Six infrared sensors keep a floor robot from falling down stairs. Each needs a housing that holds it, lets its light through to the floor and keeps dust and splashes out. Heights are from the floor.

The sensor block is 24.4 × 5 mm, between heights 23 and 27. Its sender and receiver, each 4 mm across, stand 7 mm either side of the middle and reach down to 17.1. Light must not pass straight from one to the other.

The housing drops from above through a 27.1 × 7.6 mm opening, corner radius 1.2, in a chassis plate between 20 and 22.5. A chassis boss, 5 mm across with its top at 28.5, stands 18 mm from the middle along the long side and takes a 2.2 mm screw. The robot's underside is at 10 or higher around the opening. There the housing also passes through the bottom cover, whose opening is at least 27.2 × 7.6 mm. A tongue of the cover, 1.8 mm wide, reaches 2.4 mm into that opening from the middle of its outer long side; inside the housing's outline its top is at 17.35 or lower.

Users wipe it with a damp cloth. Yearly quantity: 1.8 million.

Housing and window can be one piece if the material passes infrared, so it is injection moulded in a dark, infrared-passing PC. The optical face lies in the polished half of the mould, and the gate is at the ear.

The body is a narrow cup, 26.9 × 7.5 mm at the top and slightly tapered, that ends at height 14.4. This keeps the face 4.4 mm above the lowest level of the underside, away from the floor.

Under each eye the floor is thinned from both sides to a 1.2 mm pane. Between the panes a groove 2.4 mm wide and 3 mm deep runs right across. It clears the cover's tongue, but alone it would not keep the light apart: its clear walls stand square to the path from pane to pane and would pass about 90% of the infrared. So both walls are painted in an infrared-opaque black, safe for PC, with the panes masked. They reach up to 17.4, which is 0.3 mm above the panes. Higher up, between the cavity's floor at 18.6 and the sensor block at 23, the housing has nothing between sender and receiver, and a rib of the same PC would let the infrared through. The sensor's supplier is therefore asked to paint the sides of both in the same black, from the block down to 17.1, and to leave their lower ends clear. The housing leaves over 0.2 mm round each for the coat. A bridge of 1.2 mm remains above the groove, so stray light is to be tested.

The cavity is 24.6 × 5.2 mm at its mouth and tapers until it just clears the sensor, which is glued in. One ear, 1.5 mm thick, rests on the boss with a 2.5 mm hole. The opening stops the housing from turning, so one screw is enough.

The part in CadQuery (millimetres):

```python
"""Cliff window."""

import cadquery as cq

DRAFT, DEEP = 1, 0.55  # degrees; tall walls take the smaller one
SMALL_CLEAR = 2.5
CLIFF_SIZE, CLIFF_Z, CLIFF_TOP, CLIFF_EAR = (26.6, 7.2), 14.4, 30, 18


def tile(width, length, r):
    return cq.Sketch().rect(width, length).vertices().fillet(r)


def twins(sketch, x):
    """The sketch at x and its mirror image on the other side."""
    return [sketch.moved(cq.Location(cq.Vector(side * x, 0, 0))) for side in (1, -1)]


def level(z):
    return cq.Workplane("XY", origin=(0, 0, z))


def make_cliff_housing():
    w, l = CLIFF_SIZE
    housing = level(CLIFF_TOP).placeSketch(tile(w + 0.3, l + 0.3, 1.4)).extrude(CLIFF_Z - CLIFF_TOP, taper=DEEP)

    # ear
    ear_start = w / 2 + 1
    ear = (
        level(CLIFF_TOP)
        .center((ear_start + CLIFF_EAR) / 2, 0)
        .slot2D(CLIFF_EAR - ear_start + 6, 6)
        .extrude(-1.5)
    )

    cavity = level(CLIFF_TOP).placeSketch(tile(w - 2, l - 2, 0.5)).extrude(CLIFF_Z + 4.2 - CLIFF_TOP, taper=DEEP)
    x0, x1 = 2.6, w / 2 - 1.3
    pockets = (
        level(CLIFF_Z + 4.2)
        .placeSketch(*twins(tile(x1 - x0, l - 2.6, 0.4), (x0 + x1) / 2))
        .extrude(-1.5, taper=DRAFT)
    )
    windows = level(CLIFF_Z).placeSketch(*twins(tile(8, 4.6, 0.8), 7)).extrude(1.5, taper=10)
    # the groove's two walls are painted infrared-opaque black
    groove = level(CLIFF_Z).rect(2.4, l + 2).extrude(3, taper=DRAFT)
    ear_hole = level(CLIFF_TOP - 2).center(CLIFF_EAR, 0).circle(SMALL_CLEAR / 2).extrude(2)

    return housing.union(ear).cut(cavity).cut(pockets).cut(windows).cut(groove).cut(ear_hole)


result = make_cliff_housing()
```
